- Job: the level top of a wall bracket that carries a crane runway beam in a blasting hall.
- Datum: top face, under the beam's centre line, midway along the bracket; x along the beam, y toward the wall.
- Beam: flange 180 wide, centred on y = 0, held by two M12 bolts at (45, 55) and (-45, -55). The beam must be adjustable 10 mm either way in y, to set the rail gauge.
- Shim: between seat and beam, 170 along x and 160 along y, nominally 3 thick and chosen to level the beam. The bolts pass through it, so it shifts with the beam.
- Wall plate: 170 wide, its face at y = 275; the seat is welded to it.
- Below: a 10 mm upright web on x = 0, and a 170 wide strap that meets the seat at y = -90. Both are welded on.
- Load: 21 kN down from two wheels and the beam.
- Grit and dust, indoors.
- 96 a year.

The seat has to spread 21 kN from the beam onto a thin web, and let the beam shift before it is clamped.

It is a flat piece of S355, laser-cut, welded into the bracket and then painted. The outline follows its neighbours: 170 wide, and 365 long from the strap to the wall plate.

Thickness is the real choice. Half the load, 10.5 kN, rests on each side of the web, on average 40 mm out. Over the 160 mm under the shim, 15 mm plate sees 10,500 × 40 / (160 × 15² / 6) = 70 MPa, which is low for S355 and leaves a stiff seat.

The bolt holes are slots 13.5 wide and 33.5 long, running toward the wall. They give the 10 mm either way. The laser cuts them with the outline, so no drilling is needed. They lie 38 mm or more from the web's centre line, away from the most stressed section.

The model, in FreeCAD:

```python
"""Bracket seat. Its underside lies on z = 0; the brief's datum, the top face, is at z = 15."""

import FreeCAD as App
import Part
from FreeCAD import Vector

CLEAR = {12: 13.5}  # ISO 273 medium
RUNWAY_WIDTH = 180
BRACKET_WIDTH = 170
BRACKET_T = 15
BRACKET_REACH = 275
BRACKET_FLOAT = 10
BRACKET_BOLTS = [(45, 55), (-45, -55)]


def slots(d, reach, t, spots):
    """Through slots in which a screw moves by reach along y either way."""
    r = d / 2
    solids = []
    for x, y in spots:
        low, high = y - reach, y + reach
        edges = [
            Part.LineSegment(Vector(x + r, low, 0), Vector(x + r, high, 0)).toShape(),
            Part.Arc(Vector(x + r, high, 0), Vector(x, high + r, 0), Vector(x - r, high, 0)).toShape(),
            Part.LineSegment(Vector(x - r, high, 0), Vector(x - r, low, 0)).toShape(),
            Part.Arc(Vector(x - r, low, 0), Vector(x, low - r, 0), Vector(x + r, low, 0)).toShape(),
        ]
        solids.append(Part.Face(Part.Wire(edges)).extrude(Vector(0, 0, t)))
    return solids


part = Part.makeBox(BRACKET_WIDTH, RUNWAY_WIDTH / 2 + BRACKET_REACH, BRACKET_T,
                    Vector(-BRACKET_WIDTH / 2, -RUNWAY_WIDTH / 2, 0))
for slot in slots(CLEAR[12], BRACKET_FLOAT, BRACKET_T, BRACKET_BOLTS):  # they set the gauge
    part = part.cut(slot)

result = part
Part.show(result)
```
